Above each of a floor robot's two free-running rollers, the tray has a slot of 10 x 25 mm that must be closed against dust, and the roller's pin must be held down in its open seats. With z up from the floor and the origin under the roller, the roller is 22 mm across and 8 wide on a 2 mm pin, 14 long, along x at z = 11; the slot's rim ends at z = 12, and screw bosses 4.6 mm across, for 2.3 x 8 thread-forming screws, stand at y = ±17.6 up to z = 12.8. The pin pushes up with at most 10 N when someone leans on the robot, nothing else comes below z = 36, and 400,000 are needed a year.

The part has two jobs, a lid and a pin clamp, and one ABS moulding does both.

Its flat underside lies at z = 12, which is both the slot's rim and the top of the pin. Screwing it down therefore closes the slot and traps the pin in one step. Beside the vault a small plate, 17 long, reaches over both ends of the pin.

The vault follows the roller at a radius of 12.5, so the roller has 1.5 of room. Inside it is about 10 wide for a roller of 8. The wall is 1.5 thick, which puts the top at z = 25, far below the limit.

Two ears, 2.2 thick, fit over the ends of the screw bosses and locate the hood. They take the pin's push straight to the screws. The vault and the ears' seats open downward with draft. The edges of ears and plate and the screw holes are straight, but at 2.2 high or less they still release, so the mould has a flat parting and no slides.

The model, in FreeCAD:

```python
"""Idler hood. Closes an idler's slot and bears on its pin"""

import math
import FreeCAD as App
import Part
from FreeCAD import Vector

THIN = 1.5  # inner mouldings
DRAFT = 1  # degrees
CLEAR = 2.6
BOSS = 4.6
SPIGOT, SPIGOT_PLAY = 0.8, 0.25  # a boss enters its mate so far
PIN_D = 2  # the roller's pin
RUN_FIT = 0.15
PIN_BORE = PIN_D + RUN_FIT
LID_EAR = 7
IDLER_D = 22
IDLER_Z = IDLER_D / 2
IDLER_SLOT = (10, 25)
PIN_L = 14  # ISO 2338 2 x 14
HOOD_Z = IDLER_Z + PIN_D / 2
HOOD_SPOTS = [(0, -17.6), (0, 17.6)]


def tan(degrees):
    return math.tan(math.radians(degrees))


def column(spots, d, root, tip, draft):
    """Round bosses or cored holes along z: d across at the tip, wider by the draft at the root."""
    height = abs(tip - root)
    axis = Vector(0, 0, tip - root)
    if draft:
        return [Part.makeCone(d / 2 + height * tan(draft), d / 2, height, Vector(x, y, root), axis) for x, y in spots]
    return [Part.makeCylinder(d / 2, height, Vector(x, y, root), axis) for x, y in spots]


EAR_T = SPIGOT + 1.4


def ear_holes(spots, seat):
    """Screw holes in ears that sit over the bosses' spigots."""
    return (column(spots, BOSS + SPIGOT_PLAY, seat, seat + SPIGOT, 10)
            + column(spots, CLEAR, seat, seat + EAR_T, 0))


def slot(spots, width, z, height):
    """An upright plate with round ends, centred on two spots along y."""
    r = width / 2
    (x, y0), (_, y1) = spots
    a, b = Vector(x + r, y0, z), Vector(x + r, y1, z)
    c, d = Vector(x - r, y1, z), Vector(x - r, y0, z)
    outline = Part.Wire([
        Part.LineSegment(a, b).toShape(),
        Part.Arc(b, Vector(x, y1 + r, z), c).toShape(),
        Part.LineSegment(c, d).toShape(),
        Part.Arc(d, Vector(x, y0 - r, z), a).toShape(),
    ])
    return Part.Face(outline).extrude(Vector(0, 0, height))


radius, high = IDLER_SLOT[1] / 2, IDLER_Z + IDLER_SLOT[1]


def vault(grow):
    tip = IDLER_SLOT[0] / 2 + grow - 0.3
    root = tip + (high - HOOD_Z) * tan(DRAFT)
    section = Part.makePolygon([
        Vector(-root, -high, HOOD_Z),
        Vector(root, -high, HOOD_Z),
        Vector(tip, -high, high),
        Vector(-tip, -high, high),
        Vector(-root, -high, HOOD_Z),
    ])
    body = Part.Face(section).extrude(Vector(0, 2 * high, 0))
    drum = Part.makeCylinder(radius + grow, PIN_L * 2, Vector(0, 0, -PIN_L))
    drum.Placement = App.Placement(Vector(0, 0, IDLER_Z), App.Rotation(Vector(0, 1, 0), 90)) * drum.Placement
    body = body.common(drum)
    return body.makeFillet(0.5 + grow, [e for e in body.Edges if e.BoundBox.ZMax > HOOD_Z + 1])


ears = slot(HOOD_SPOTS, LID_EAR + 0.4, HOOD_Z, EAR_T)
length, width = PIN_L + 3, PIN_BORE + 3
bearing = Part.makeBox(length, width, EAR_T, Vector(-length / 2, -width / 2, HOOD_Z))
bearing = bearing.makeFillet(1, [e for e in bearing.Edges if e.BoundBox.ZLength > EAR_T / 2])

hood = ears.fuse(bearing).removeSplitter()
hood = hood.fuse(vault(THIN)).removeSplitter()
hood = hood.cut(vault(0))
for hole in ear_holes(HOOD_SPOTS, HOOD_Z):
    hood = hood.cut(hole)

result = hood.removeSplitter()
Part.show(result)
```
